The robot's chest and belly need a removable cover with a woman's figure, 20 a year. It carries no load beyond a push by hand. Heights are from the waist flange, depths from the trunk's middle plane.

It fixes to two cage plates whose outer faces stand 76 mm to each side. Each has M3 threads 52 mm ahead of the middle, at 90 and 235 mm height. Separate side panels go on last; they screw to the same plates at 152 and 212 mm height, 18 mm ahead of the middle and 38 mm behind, and may hide your screws. The back cover meets yours at the middle plane.

Leave room for the shoulder joints, 56 mm across on a lateral axis at 350 mm, for the neck joint, 36 mm across on the centre line, and for a lifting eye 100 mm to the left, on top. The computer inside reaches 56 mm ahead. The waist turns ±45° below the hem.

A large double-curved skin at 20 a year suits powder printing in PA12, then filling and painting. The wall is 2.5 mm. The shell is about 420 mm tall and stands up to 126 mm ahead of the middle plane, well clear of the computer.

Four tabs, 3 mm thick, lie flat on the cage plates. Each is 14 mm high at its free end and widens toward the skin, so a push on the chest spreads into the wall. The sides are cut open where the panels go, with a 0.5 mm seam. The screws are reached through these openings, and the panels then hide them.

Half of a 74 mm opening clears each shoulder, and half of a 70 mm opening the neck. A notch at the upper left lets the lifting eye through. The hem is lowest at the front and rises toward the sides. The shell is drawn on a 22° slant, the attitude in which it fits the powder bed.

CAD program (build123d, mm):

```python
"""Chest shell."""

import math
from functools import cache
from build123d import *

SHOULDER_Z = 350
NECK_Z = 485  # waist flange to the nodding axis
WALL, SEAM = 2.5, 0.5  # printed shells
CLEARANCE = {2.2: 2.5, 2.5: 2.9, 2.9: 3.4, 3: 3.4, 4: 4.5, 5: 5.5, 6: 6.6}
BOSS_D, BOSS_FLOOR = 10, 3  # screw bosses of the shells
CHEST_NEST = Rot(-22, 0, 0)  # slant in the powder bed
FAR = 400
CUT, KEEP = Mode.SUBTRACT, Mode.INTERSECT


def across(axis, at):
    """The sketch plane square to an axis. Its coordinates are (y, z) for X, (x, z) for Y and (x, y) for Z."""
    return {"X": Plane.YZ.offset(at), "Y": Plane.XZ.offset(-at), "Z": Plane.XY.offset(at)}[axis]


def symmetric(*half):
    """A whole outline from its right half."""
    return [*half, *((-p[0], *p[1:]) for p in half[::-1] if p[0])]


def oblong(u0, u1, v0, v1, radius=0):
    return [(u0, v0, radius), (u1, v0, radius), (u1, v1, radius), (u0, v1, radius)]


def joined(corners):
    """A face from corners (start, middle, end): arcs, with straight lines between them."""
    edges = []
    for (start, middle, end), (following, _, _) in zip(corners, corners[1:] + corners[:1]):
        if (end - start).length > 1e-5:
            edges.append(Edge.make_three_point_arc(start, middle, end))
        if (following - end).length > 1e-5:
            edges.append(Edge.make_line(end, following))
    return Face(Wire(edges))


def outline(points):
    """A face through corners (u, v) or (u, v, fillet radius)."""
    corners = []
    for before, here, after in zip([points[-1], *points], points, [*points[1:], points[0]]):
        p, radius = Vector(*here[:2]), here[2] if len(here) > 2 else 0
        if not radius:
            corners.append((p, p, p))
            continue
        a, b = (Vector(*before[:2]) - p).normalized(), (Vector(*after[:2]) - p).normalized()
        half = math.radians(a.get_angle(b)) / 2
        back = radius / math.tan(half)
        corners.append((p + a * back, p + (a + b).normalized() * (radius / math.sin(half) - radius), p + b * back))
    return joined(corners)


def prism(axis, shape, start, end, mode=Mode.ADD):
    """Extrudes an outline along an axis."""
    with BuildSketch(across(axis, start)) as sketch:
        add(shape if isinstance(shape, Face) else outline(shape))
    return extrude(sketch.sketch, abs(end - start), dir=[math.copysign(axis == a, end - start) for a in "XYZ"], mode=mode)


def rounds(axis, spots, diameter, start, end, mode=Mode.ADD):
    """Extrudes circles along an axis."""
    with BuildSketch(across(axis, start)) as sketch:
        with Locations(*spots):
            Circle(diameter / 2)
    return extrude(sketch.sketch, abs(end - start), dir=[math.copysign(axis == a, end - start) for a in "XYZ"], mode=mode)


def drilled(axis, spots, diameter, start, end):
    rounds(axis, spots, diameter, start, end, CUT)


CENTRE = [(0, 0)]


def row_at(rows, z):
    """The row at height z, on curves that pass through the given rows without overshoot."""
    rates = [[(v - u) / (b[0] - a[0]) for u, v in zip(a, b)] for a, b in zip(rows, rows[1:])]
    slopes = [rates[0], *([2 * p * q / (p + q) if p * q > 0 else 0 for p, q in zip(a, b)] for a, b in zip(rates, rates[1:])), rates[-1]]
    k = max([0, *(i for i in range(len(rows) - 1) if rows[i][0] <= z)])
    h = rows[k + 1][0] - rows[k][0]
    t = (z - rows[k][0]) / h
    return [(1 + 2 * t) * (1 - t) ** 2 * a + t * (1 - t) ** 2 * h * p + t * t * (3 - 2 * t) * b + t * t * (t - 1) * h * q
            for a, b, p, q in zip(rows[k], rows[k + 1], slopes[k], slopes[k + 1])]


def inset(rows, wall, shut=""):
    """The rows of the room behind a wall. It stops short of a shut "top" or "bottom" and runs past an open end."""
    inner = []
    for k, row in enumerate(rows):
        a, b = rows[max(k - 1, 0)], rows[min(k + 1, len(rows) - 1)]
        steep = [min(math.hypot(1, (b[i] - a[i]) / (b[0] - a[0])), 2.2) for i in range(5)]
        inner.append([row[0], *(row[i] + wall * steep[i] * (1 if i % 2 else -1) for i in range(1, 5)), row[5]])
    inner[0][0] += wall if "bottom" in shut else -0.4 * abs(wall)
    inner[-1][0] -= wall if "top" in shut else -0.4 * abs(wall)
    return inner


def rim(row, turn):
    """The point of a row's outline at an angle from its back."""
    z, x0, x1, y0, y1, fullness = row
    u, v = -math.sin(turn), math.cos(turn)
    size = (abs(u) ** fullness + abs(v) ** fullness) ** (1 / fullness)
    return Vector((x0 + x1) / 2 + (x1 - x0) / 2 * u / size, (y0 + y1) / 2 + (y1 - y0) / 2 * v / size, z)


def heights(rows, count):
    """Heights at even steps along the body's side."""
    fine = [row_at(rows, rows[0][0] + (rows[-1][0] - rows[0][0]) * k / 600) for k in range(601)]
    run = [0]
    for a, b in zip(fine, fine[1:]):
        run.append(run[-1] + math.hypot(b[0] - a[0], max(abs(v - u) for u, v in zip(a[1:5], b[1:5]))))
    return [fine[min(range(601), key=lambda i: abs(run[i] - run[-1] * k / (count - 1)))][0] for k in range(count)]


@cache
def sculpt(rows, wall=0, shut="", relief=None, sections=18, points=28, creased=False):
    """A smooth solid lofted along z through rows (z, x0, x1, y0, y1, fullness); fullness 2 is an ellipse.
    relief raises the surface; a creased one has a fold at each of its points."""
    rows, wires = inset(rows, wall, shut), []
    for z in heights(rows, sections):
        row, turns = row_at(rows, z), [math.tau * k / points for k in range(points)]
        ring = [rim(row, t) + Vector(-math.sin(t), math.cos(t)) * (relief(t, z) if relief else 0) for t in turns]
        wires.append(Wire.make_polygon(ring) if creased else Wire([Edge.make_spline(ring, periodic=True, parameters=list(range(points + 1)))]))
    return Solid.make_loft(wires)


def centred(*rows):
    """Rows from (z, half width, front, back, fullness)."""
    return tuple((z, -half, half, front, back, fullness) for z, half, front, back, fullness in rows)


CAGE_HALF = 70
CAGE_T = 6
TOP_Z = 382
CAGE_X = CAGE_HALF + CAGE_T
EYE_BOLT_X = 100
TRUNK_ROWS = centred((-26, 86, -76, 92, 3), (20, 102, -85, 104, 3.2), (60, 117, -86, 110, 3.1), (110, 113, -84, 102, 3.1), (160, 109, -86, 98, 3.1),
                     (200, 110, -99, 100, 3), (235, 112, -117, 104, 2.95), (275, 116, -126, 108, 2.95), (320, 120, -114, 106, 3),
                     (355, 122, -93, 97, 3), (382, 121, -68, 76, 3), (398, 113, -46, 54, 3), (407, 92, -28, 34, 3))
TRUNK_HEM = [(-60, -40), (-74, 14), (-30, 54, 80), (15, 76, 50), (60, 72, 40), (130, 26), (130, -40)]
BELLY_HEM = [*symmetric((0, -34, 130), (87, 14), (140, 14), (140, 420))]
FLANK_EDGE = [(-75, -5), (-72, 120, 300), (-72, 275, 130), (-24, 332), (24, 332), (64, 280, 100), (74, -5)]
FLANK_SCREWS = [(y, z) for y in (-18, 38) for z in (152, 212)]
CHEST_SCREWS, BACK_SHELL_SCREWS = [(-52, 90), (-52, 235)], [(52, 196), (50, 255)]  # under the flanks
SHOULDER_OPENING, NECK_OPENING = 74, 70


@cache
def trunk_skin():
    """The whole skin of the trunk, with its hem, the openings for arms and neck, and what holds it on the cage."""
    tabs = [outline([(y - way * 6, z - 7), (y - way * 6, z + 7), (way * 140, z + 22), (way * 140, z - 22)][::way])
            for way, spots in ((-1, CHEST_SCREWS), (1, BACK_SHELL_SCREWS)) for y, z in spots]
    with BuildPart() as mounts:
        for side in (1, -1):
            for tab in tabs:
                prism("X", tab, side * CAGE_X, side * (CAGE_X + BOSS_FLOOR))
            rounds("X", FLANK_SCREWS, BOSS_D, side * CAGE_X, side * FAR)
    with BuildPart() as room:
        add(sculpt(TRUNK_ROWS, WALL, "top", sections=30))
        add(mounts.part, mode=CUT)
    with BuildPart() as skin:
        add(sculpt(TRUNK_ROWS, sections=30))
        add(room.part, mode=CUT)
        with BuildPart(mode=KEEP):
            prism("Y", BELLY_HEM, -FAR, FAR)
            prism("X", TRUNK_HEM, -FAR, FAR, CUT)
            drilled("X", [(0, SHOULDER_Z)], SHOULDER_OPENING, -FAR, FAR)
            drilled("Z", CENTRE, NECK_OPENING, TOP_Z, NECK_Z)
    return skin.part


@cache
def chest_and_back():
    inner = CAGE_X + BOSS_FLOOR
    with BuildPart() as shell:
        add(trunk_skin())
        with BuildPart(mode=CUT):
            for side in (1, -1):
                prism("X", Face(outline(FLANK_EDGE).outer_wire().offset_2d(SEAM, Kind.INTERSECTION)), side * (inner + 1), side * FAR)
            rounds("X", FLANK_SCREWS, BOSS_D + 2, -inner - 2, inner + 2)
            rounds("X", CHEST_SCREWS + BACK_SHELL_SCREWS, CLEARANCE[3], -inner, inner)
            prism("Z", oblong(EYE_BOLT_X - 16, FAR, -15, 15, 6), TOP_Z, NECK_Z)  # notch for the lifting eye
    return shell.part


@cache
def trunk_half(way):
    with BuildPart() as shell:
        add(chest_and_back())
        prism("Z", oblong(-FAR, FAR, way * SEAM / 2, way * FAR), -FAR, NECK_Z, KEEP)
    return shell.part


part = trunk_half(-1)
turn = CHEST_NEST

with BuildPart() as bed:
    add(part.solid().transform_shape(Matrix(turn.wrapped.Transformation())))

result = bed.part
```
